- Side wall of a robot's body, and the mount for two leg actuators. One design must serve left and right.
- Datum: midway between the hip axes, x rearward, z up. Hips at x ±57.5.
- Front actuator, on the inner face: a 63 mm nose passes through; eight M3 threads on a 74 mm circle, every 45° from x.
- Rear actuator, on the outer face: a 64.8 mm drum enters 5 mm; M3 threads on a 74 mm circle at 0, 90, 180 and 270°; between them, four screw heads 5.5 mm across and 3 high.
- Its motor leads pass in a slot 5.6 mm wide, out to radius 37.4, at +112.5° on one side of the robot and −112.5° on the other.
- Corner posts: M3 at x ±109.4 and ±139.4, z 24.5 and −48.
- Each hip reacts up to 21 N m.
- Room: x ±155, z −73 to 55.
- Low mass matters; 120 a year.

Everything here can be a through cut in flat sheet, so I rout the plate from 5 mm phenolic laminate. It weighs about half as much as aluminium, and 5 mm matches the drum's length.

The rear hip has only four screws. At 21 N m each takes 21 / 0.037 / 4 = 142 N, which is 9.5 MPa on the hole's wall.

Both hip openings are 65 mm, which clears nose and drum. Around the rear one, four 6 mm holes swallow the actuator's own screw heads so that it sits flat. They leave only 1.5 mm of laminate to the opening, the tightest place on the plate. The 3.4 mm screw holes leave 2.8 mm.

Lead notches are cut at both +112.5° and −112.5°, so one plate fits either side. Eight windows with 1.8 mm corners take out mass. There are also fifteen spare M3 holes and one 6 mm hole.

CAD program (build123d, mm):

```python
"""Side plate, drawn flat: the brief's z (up) is Y here, and Z runs through the thickness."""

import math
from build123d import *

HIP_X = 57.5                      # each hip from the middle
M3_CLEAR = 3.4
BODY_X = 150
TOP = 50
PLATE_T = 5
SIDE_BOTTOM, FOOT = -53, -73
SIDE_WINDOWS = [[(137, 39), (91, 39), (102, 28), (137, 28)], [(134, 14), (118, 14), (118, -28)],
                [(137, 4), (137, -41), (116, -41)], [(19, -23), (19, -42), (35, -42)]]
SIDE_WINDOW_R = 1.8
SIDE_SPARE_HOLES = [(0, 45), (20, 45), (73, 45), (115, 45), (135, 45), (7.5, -30), (7.5, -47), (42, -44)]
SIDE_EYE, SIDE_EYE_D = (0, 34), 6
HIP_OPENING, HEAD_OPENING = 65, 6
LEAD_NOTCH_W = 6.4                # in the rear opening for the phase leads, one for either side of the robot
POST_L = 41.275
POST_H = 103.5
POST_X = BODY_X - PLATE_T - POST_L / 2
POST_SIDE_PITCH, POST_SIDE_ROWS = 30, (6, 25)     # side plate screws; rows from the tube's end
CASE_PCD = 74
LEAD_ANGLE = 112.5
LEAD_SLOT_R = (27, 34.6)


def polar(r, angle):
    return r * math.cos(math.radians(angle)), r * math.sin(math.radians(angle))


def both_ways(points):
    """The points and their mirror images across x = 0."""
    return sorted({(s * x, y) for x, y in points for s in (-1, 1)})


def circle_of(r, count, start=0):
    return [polar(r, start + 360 * i / count) for i in range(count)]


POST_SCREW_X = [POST_X + d * POST_SIDE_PITCH / 2 for d in (-1, 1)]
SIDE_TOP_SCREWS = both_ways([(x, FOOT + POST_H - POST_SIDE_ROWS[0]) for x in POST_SCREW_X])
SIDE_LOW_SCREWS = both_ways([(x, FOOT + POST_SIDE_ROWS[1]) for x in POST_SCREW_X])
CASE_SCREWS = circle_of(CASE_PCD / 2, 8)
MOUNT_SCREWS, BACK_SCREWS = CASE_SCREWS[::2], CASE_SCREWS[1::2]


def windows(outlines, radius, flip=(1, 1)):
    """Lightening windows with round corners."""
    with BuildSketch() as cutouts:
        for outline in outlines:
            with BuildLine():
                FilletPolyline(*[(flip[0] * x, flip[1] * y) for x, y in outline], radius=radius, close=True)
            make_face()
    return cutouts.sketch


def side_plate_outline():
    with BuildSketch() as plate:
        with Locations((0, (TOP + SIDE_BOTTOM) / 2)):
            Rectangle(2 * BODY_X, TOP - SIDE_BOTTOM)
        for side in (-1, 1):
            add(windows(SIDE_WINDOWS, SIDE_WINDOW_R, (side, 1)), mode=Mode.SUBTRACT)
        with GridLocations(2 * HIP_X, 0, 2, 1):
            Circle(HIP_OPENING / 2, mode=Mode.SUBTRACT)
    return plate.sketch


SIDE_SCREW_HOLES = [*both_ways(SIDE_SPARE_HOLES), *SIDE_TOP_SCREWS, *SIDE_LOW_SCREWS,
                    *[(x - HIP_X, z) for x, z in CASE_SCREWS], *[(x + HIP_X, z) for x, z in MOUNT_SCREWS]]
SIDE_HEAD_HOLES = [(x + HIP_X, z) for x, z in BACK_SCREWS]    # they take the actuator's own screw heads


def radial_slot(inner, outer, width, z, angle=0):
    """A slot between two radii, which are those of its ends' centres."""
    with BuildSketch(Plane.XY.offset(z)) as slot, Locations(polar((inner + outer) / 2, angle)):
        SlotCenterToCenter(outer - inner, width, rotation=angle)
    return slot.sketch


with BuildPart() as plate:
    extrude(side_plate_outline(), PLATE_T)
    with Locations(*SIDE_SCREW_HOLES):
        Hole(M3_CLEAR / 2)
    with Locations(*SIDE_HEAD_HOLES):
        Hole(HEAD_OPENING / 2)
    with Locations(SIDE_EYE):
        Hole(SIDE_EYE_D / 2)
    with BuildSketch(), Locations((HIP_X, 0)):
        for way in (-1, 1):
            add(radial_slot(*LEAD_SLOT_R, LEAD_NOTCH_W, 0, way * LEAD_ANGLE))
    extrude(amount=PLATE_T, mode=Mode.SUBTRACT)

result = plate.part
```
